Three lines run along the outside of a robot's upper arm: two 6 mm flexible cables and one 4 mm air tube. They need one support on the arm, 220 mm from the shoulder.

The arm is a carbon tube of 50 mm diameter, which must not be drilled or scratched. From 251 mm onward a block of 56 mm diameter, on the same axis, surrounds the tube. The lines carry on straight over it and should clear it by at least 5 mm.

A 4.8 mm cable tie round the whole lot is available. The arm swings hard, with peaks of 5 g, all day. Whoever changes a cable must be able to lift it out sideways, plugs and all, once the tie is cut. Dry hall, 35 °C. We need 200 a year.

Rubber grips a smooth tube without marking it and gives under a tie, so this is EPDM, 12 mm long. The profile is the same all along, so it is cut by water jet from 12 mm sheet and needs no mould, which 200 pieces would hardly repay. A laser would char rubber this thick and spoil the thin walls between the grooves.

The foot is hollowed to the tube's 25 mm radius over a width of 13 mm, which stops it rocking. From 17 mm at its foot the saddle widens to 23 mm.

The lines lie side by side with their centres 38 mm from the tube's axis. The undersides of the cables are then at 35 mm, 7 mm clear of the block's 28 mm radius.

Each groove is round, with a mouth 0.7 of the line's diameter: 4.2 mm for the cables and 2.8 mm for the tube. A line snaps in and stays put while the tie is fitted, and lifts out without threading its plug through. Walls of 1.5 mm keep the lines apart. The cables lie flush with the top, so the tie holds them down and draws the mouths shut.

CAD program (CadQuery, mm):

```python
"""Arm saddle."""

import math
import cadquery as cq

WRIST_CABLE_D = 6
AIR_TUBE_D = 4
MOTOR_LANE = -6.5
ENCODER_LANE = 1
AIR_LANE = 7.5
SADDLE_W = 23
SADDLE_L = 12
SADDLE_CORNER = 2
SADDLE_FOOT = 13
SADDLE_MOUTH = 0.7
ARM_LINE_H = 38
ARM_TUBE_D = 50

tube_d = ARM_TUBE_D
height = ARM_LINE_H

foot = math.sqrt(tube_d**2 - SADDLE_FOOT**2) / 2
half, top = SADDLE_W / 2, height + WRIST_CABLE_D / 2
side = [(SADDLE_FOOT / 2 + SADDLE_CORNER, foot), (half, height - SADDLE_CORNER), (half, top)]

part = (
    cq.Workplane("XY")
    .polyline(side + [(-x, y) for x, y in side[::-1]])
    .close()
    .extrude(SADDLE_L / 2, both=True)
    .edges("|Z")
    .edges(">Y")
    .fillet(SADDLE_CORNER)
    .cut(cq.Workplane("XY").circle(tube_d / 2).extrude(SADDLE_L, both=True))
)

for lane, d in ((MOTOR_LANE, WRIST_CABLE_D), (ENCODER_LANE, WRIST_CABLE_D), (AIR_LANE, AIR_TUBE_D)):
    bore = cq.Workplane("XY").center(lane, height).circle(d / 2).extrude(SADDLE_L, both=True)
    mouth = (
        cq.Workplane("XY")
        .center(lane, height + d / 2)
        .rect(SADDLE_MOUTH * d, d)
        .extrude(SADDLE_L, both=True)
    )
    part = part.cut(mouth).cut(bore)

result = part
```
